- Holds the slack end of a hoist's load chain, and stops the chain if it is run out to its end.
- Datum: the swing axis, midway between two side plates.
- Plates: inner faces at ±26 mm, 6 mm thick, with 12.6 mm holes on the swing axis. They are closed over the part at assembly. Their lower edge is about 22 mm below the axis, and 14 mm from it at the nearest, on the outer side.
- Load sheave: between the same plates, 90 mm in diameter, its axis 87 mm from the swing axis, up and inward. A stripper plate below the sheave stands 65 mm from the swing axis.
- Chain: 10 mm wire, links 33 mm wide and 50 mm long. The last link hangs on a 12 mm cross pin, 44 mm long, parallel to the swing axis. The pin is pushed in from the side after the plates are closed, and is kept by a 3.2 mm split pin.
- Load: normally the slack chain's weight; 24.5 kN if the chain runs out, then up toward the sheave. It must swing to follow the pull.
- Outdoors. One per hoist, 3,000 a year.

Trunnions, arm and forked eye in one piece would take much milling, so the part is investment cast in 42CrMo4, drilled, tempered and zinc plated.

The eye lies 28 mm from the swing axis, so that the part can follow the pull of a chain that has run out. It reaches 28 + 12 = 40 mm, and so passes both the stripper, 65 mm away, and the sheave's rim, 87 − 45 = 42 mm away. An eye clear below the plates, at 58 mm, would reach 70 mm: it would be dragged into the stripper, and could not pass the rim.

The pin goes in from the side with the part swung outward, where the plates' edge is nearest: 28 − 6 − 14 leaves 8 mm.

A slot 12.5 mm wide takes the 10 mm link on edge and is open at the bottom and both sides. It ends 10.5 mm from the swing axis, clear of the boss; the link's end comes to 28 − 6 − 10 = 12 mm from the axis, which leaves it 1.5 mm. The eye is 48 mm wide, which leaves cheeks of almost 18 mm. A 3.2 mm hole through one cheek takes the split pin. Beside the 12.2 mm pin hole, that cheek carries 12,250 / ((17.75 − 3.2) × 11.8) = 71 MPa.

The 12 mm trunnions are the tight spot: 108 MPa in shear and, with the plate's pull about 3.3 mm from the shoulder, some 235 MPa in bending. An 18 mm boss, 51 mm long, keeps the part central between the plates.

The model, in FreeCAD:

```python
"""Anchor."""

import FreeCAD as App
import Part
from FreeCAD import Vector

INSIDE, PLATE_T = 26, 6
OUTSIDE = INSIDE + PLATE_T
ANCHOR_L = 28  # lets the eye swing past the sheave's rim
ANCHOR_PIN = 12
ANCHOR_W = 48
ANCHOR_TRUNNION = 12  # bears a fall's load if the chain runs out
GROOVE_W = 12.5
GROOVE_END = 10.5  # from the swing axis, between the boss and the link's end
SPLIT_PIN_HOLE = 3.2
ANCHOR_SPLIT_PIN_Z = -16

X = Vector(1, 0, 0)
Z = Vector(0, 0, 1)


def slot(start, end, radius, normal):
    """A round-ended face between two arc centres."""
    along = (end - start).normalize()
    tip = along * radius
    side = normal.cross(along) * radius
    outline = [
        Part.LineSegment(start - side, end - side),
        Part.Arc(end - side, end + tip, end + side),
        Part.LineSegment(end + side, start + side),
        Part.Arc(start + side, start - tip, start - side),
    ]
    return Part.Face(Part.Wire([curve.toShape() for curve in outline]))


def cylinder(radius, height, y=0):
    """An upright cylinder, centred on z = 0."""
    return Part.makeCylinder(radius, height, Vector(0, y, -height / 2))


def anchor_casting():
    body = slot(Vector(0, -ANCHOR_L, -19), Vector(0, 0, -19), 10, Z).extrude(Z * 38)
    rims = [e for e in body.Edges if abs(e.CenterOfMass.z) > 18]
    body = body.makeFillet(3, rims)
    body = body.multiFuse([
        cylinder(9, 2 * INSIDE - 1),
        cylinder(ANCHOR_TRUNNION / 2, 2 * OUTSIDE - 1),
        cylinder(12, ANCHOR_W, -ANCHOR_L),
    ]).removeSplitter()
    groove = slot(
        Vector(-15, -ANCHOR_L - 20, 0),
        Vector(-15, -GROOVE_END - GROOVE_W / 2, 0),
        GROOVE_W / 2,
        X,
    ).extrude(X * 30)
    return body.cut(groove)


pin_hole = cylinder(ANCHOR_PIN / 2 + 0.1, ANCHOR_W + 2, -ANCHOR_L)
split_pin_hole = Part.makeCylinder(
    SPLIT_PIN_HOLE / 2, 30, Vector(-15, -ANCHOR_L, ANCHOR_SPLIT_PIN_Z), X
)
anchor = anchor_casting().cut(pin_hole).cut(split_pin_hole)

result = anchor.removeSplitter()
Part.show(result)
```
